A lift arm carries a vacuum lid that closes 10 mm below the deck of a clean-room machine, and the arm must pass 22 mm above that deck, so its underside has to stand 32 mm above the lid's top. This part fills the space between the arm's round nose, 47 mm wide, and a soft rubber pad, 47 mm across and 3 mm thick, that lies on the lid; an M8 stud on the centre line and two 5 mm dowels, 15 mm to either side of it along the arm, run from the lid through pad and part into the arm. The lid and all that hangs from it weigh 240 N with cargo, the lift carries this part too, and 40 are made a year.

Height is the whole task: 32 mm less the 3 mm pad leaves 29.

The spacer is a solid disc of 47 mm, the same as pad and arm nose. It therefore backs the rubber over its full face, where a narrow tube would press into it. The stud carries the 240 N of hanging weight, and the spacer only takes the clamping, spread over 1630 mm².

A 9 mm hole clears the M8 stud. The two dowel holes are 5.1 mm, so the spacer slides over pins that are fixed in the lid, and they keep the lid from turning under the arm.

6061-T6 makes it 0.13 kg, where steel would weigh nearly three times as much on the end of the arm. It is turned and parted from bar, and the dowel holes are drilled on the mill. Anodising gives a skin that can be wiped.

CAD program (OpenSCAD, mm):

```openscad
// Arm spacer.

$fn = 96;

CLEAR_M8 = 9;  // clearance hole
ARM_NOSE = 47;
ARM_SPACER = 29;
DOWEL_R = 15;
DOWEL_HOLE = 5.1;

eps = 0.01;

module bolt_circle(d, count, start = 0) {
    for (k = [0 : count - 1])
        rotate([0, 0, start + 360 * k / count])
            translate([d / 2, 0, 0])
                children();
}

module rod(d, low, high) {
    translate([0, 0, low])
        cylinder(d = d, h = high - low);
}

module bore(d, low, high) {
    rod(d, low - eps, high + eps);
}

module stud_holes(thickness) {
    bore(CLEAR_M8, 0, thickness);
    bolt_circle(2 * DOWEL_R, 2)
        bore(DOWEL_HOLE, 0, thickness);
}

difference() {
    rod(ARM_NOSE, 0, ARM_SPACER);
    stud_holes(ARM_SPACER);
}
```
